- Rear housing of a robot's hand-held teach pendant; 200 a year, no moulds. Rental users knock it about.
- Datum: centre of the back face; x right, y up, z toward the screen.
- A front frame, 232 × 182 mm with 16 mm corners, sits at z = 34. Six 8 mm bosses reach 5 mm below it, at x = 0 and ±100, y = ±82. They take 2.9 × 9.5 mm tapping screws from behind.
- Panel computer: 204 × 146 mm, its back at z = 27.
- Stop switch: 16 mm, with a 24 mm head 18 mm high, on the right side at y = 56.
- Enabling switch: 16 mm, on the back at (−78, 10), button 11 mm high. Laying the pendant down must not press it.
- Cable socket: M16, 12 mm high, lower edge, x = −30. It must not stick out.
- A 20 × 4 mm magnet at (−14, 46) clings to a steel tab 50 mm wide, which must not let the pendant slide sideways.
- It is carried in the left hand.

One PA12 powder print can hold the handle, wells and ribs together, with no mould. Walls are 2.5 mm, sealed with paint.

The handle is a closed loop on the left. It stands out 40 mm, with a 15 mm bar and a finger opening 25 × 98 mm.

Four ribs, 28 × 6 mm and 13 mm high, stand on the back in two pairs. One pair flanks the enabling button and clears it by 2 mm; the other keeps the pendant level.

The stop switch sits in a 27 mm well, 8 mm deep, so 10 mm of its head stays in reach. The socket's well is 12 mm deep, which hides it completely. Two ribs, 51 mm apart at their roots, hold the steel tab sideways against a push on the stop button.

Four inner ribs carry the computer at z = 27. Six 15 mm posts take the screws from behind. Their pockets are 9 mm wide for the 8 mm bosses, which leaves room for the print's shrinkage.

CAD program (CadQuery, mm):

```python
"""Pendant shell."""

import math

import cadquery as cq

STAY_W = 50
PENDANT_W, PENDANT_H, PENDANT_T, PENDANT_R, PENDANT_WALL, PENDANT_EDGE = 232, 182, 40, 16, 2.5, 3
PENDANT_X = 14
BEZEL_T = 6
BEZEL_RECESS = 4
TABLET = (204, 146, 9)
HANDLE_OUT, HANDLE_H, HANDLE_BAR, HANDLE_T, HANDLE_Y = 40, 140, 15, 22, -6
PENDANT_SCREWS = [(x, y) for x in (-100, 0, 100) for y in (-82, 82)]
BEZEL_BOSS, BEZEL_BOSS_H, BEZEL_PLAY = 8, 5, 1  # bosses and screws have so much room, since the two prints shrink unlike
TAPPING_D = 2.9  # ISO 7049 ST2.9
MAGNET_AT, MAGNET_D, MAGNET_T = (-PENDANT_X, 46), 20, 4
GUIDE = (5, 24, 5)  # a rib on each side of the steel tab takes the push on the stop button
STOP_AT = cq.Workplane(cq.Plane((PENDANT_W / 2 - 8, 56, 17), xDir=(0, 1, 0), normal=(1, 0, 0)))
ENABLE_AT = cq.Workplane(cq.Plane((-78, 10, 0), xDir=(1, 0, 0), normal=(0, 0, -1)))
GUARD, GUARD_APART = (28, 6, 13), 50  # laid down, it stands on two pairs of ribs, and one pair guards the enabling button
SOCKET_WELL = (27, 12)  # the socket is sunk in the lower edge, so that it does not stick out
PENDANT_SOCKET_AT = cq.Workplane(
    cq.Plane((-30, SOCKET_WELL[1] - PENDANT_H / 2, 17), xDir=(1, 0, 0), normal=(0, -1, 0))
)
UP = (True, True, False)
GASKET_SET = 2


def drill(body, plane, places, d, depth):
    """Sinks holes from a plane into the body."""
    return body.cut(plane.pushPoints(places).circle(d / 2).extrude(-depth))


SHELL_T = PENDANT_T - BEZEL_T
SCREEN_Z = SHELL_T + BEZEL_RECESS - GASKET_SET

loop_w, loop_h = HANDLE_H + 16, HANDLE_OUT + 12
loop_end = loop_w / 2 - loop_h / math.tan(math.radians(66))
grip = (
    cq.Workplane("XY", origin=(-PENDANT_W / 2, HANDLE_Y, 6))
    .box(2 * (HANDLE_OUT - HANDLE_BAR), HANDLE_H - 42, HANDLE_T, centered=UP)
    .edges("|Z")
    .fillet(12)
)
handle = (
    cq.Workplane("XY", origin=(-PENDANT_W / 2 + 12, HANDLE_Y, 6))
    .polyline([(0, -loop_w / 2), (0, loop_w / 2), (-loop_h, loop_end), (-loop_h, -loop_end)])
    .close()
    .extrude(HANDLE_T)
    .edges("|Z and <X")
    .fillet(20)
    .cut(grip)
    .edges("not (|Z or >X)")
    .fillet(6)
)

room = (
    cq.Workplane("XY", origin=(0, 0, PENDANT_WALL))
    .box(PENDANT_W - 2 * PENDANT_WALL, PENDANT_H - 2 * PENDANT_WALL, SHELL_T, centered=UP)
    .edges("|Z")
    .fillet(PENDANT_R - PENDANT_WALL)
    .faces("<Z")
    .edges()
    .fillet(3)
    .cut(cq.Workplane("XY").pushPoints(PENDANT_SCREWS).circle(7.5).extrude(PENDANT_T))
    .cut(  # ribs under the tablet
        cq.Workplane("XY")
        .rarray(TABLET[0] - 90, PENDANT_H - 28, 2, 2)
        .rect(3, 26)
        .extrude(SCREEN_Z - TABLET[2])
    )
    .cut(
        cq.Workplane("XY")
        .pushPoints([MAGNET_AT])
        .circle(MAGNET_D / 2 + PENDANT_WALL)
        .extrude(MAGNET_T + PENDANT_WALL)
    )
    .cut(STOP_AT.workplane(offset=-PENDANT_WALL).circle(16).extrude(12))
    .cut(
        PENDANT_SOCKET_AT.workplane(offset=-PENDANT_WALL)
        .rect(SOCKET_WELL[0] + 2 * PENDANT_WALL, 2 * SHELL_T)
        .extrude(SOCKET_WELL[1] + PENDANT_WALL)
    )
)

guides = (
    cq.Workplane(cq.Plane((*MAGNET_AT, 0), xDir=(1, 0, 0), normal=(0, 0, -1)))
    .rarray(STAY_W + GUIDE[0] + 1, 1, 2, 1)
    .rect(*GUIDE[:2])
    .extrude(GUIDE[2], taper=8)
)
enable = ENABLE_AT.plane.origin
guards = (
    cq.Workplane(cq.Plane((0, enable.y, 0), xDir=(1, 0, 0), normal=(0, 0, -1)))
    .rarray(-2 * enable.x, GUARD_APART, 2, 2)
    .slot2D(*GUARD[:2])
    .extrude(GUARD[2], taper=5)
)

shell = (
    cq.Workplane("XY")
    .box(PENDANT_W, PENDANT_H, SHELL_T, centered=UP)
    .edges("|Z")
    .fillet(PENDANT_R)
    .faces("<Z")
    .edges()
    .fillet(PENDANT_EDGE)
    .union(handle)
    .union(guides)
    .union(guards)
    .cut(room)
)
top = cq.Workplane("XY", origin=(0, 0, SHELL_T))
shell = drill(shell, top, PENDANT_SCREWS, TAPPING_D + BEZEL_PLAY, SHELL_T)
shell = drill(shell, top, PENDANT_SCREWS, BEZEL_BOSS + BEZEL_PLAY, BEZEL_BOSS_H)
shell = drill(shell, top.workplane(offset=-8), PENDANT_SCREWS, 7, SHELL_T)
shell = drill(shell, cq.Workplane("XY", origin=(0, 0, MAGNET_T)), [MAGNET_AT], MAGNET_D + 0.2, MAGNET_T)
shell = drill(shell, STOP_AT.workplane(offset=10), [(0, 0)], 27, 10)
shell = drill(shell, PENDANT_SOCKET_AT.workplane(offset=SOCKET_WELL[1]), [(0, 0)], *SOCKET_WELL)
for plane in (STOP_AT, ENABLE_AT, PENDANT_SOCKET_AT):
    shell = drill(shell, plane, [(0, 0)], 16.2, PENDANT_WALL)

result = shell
```
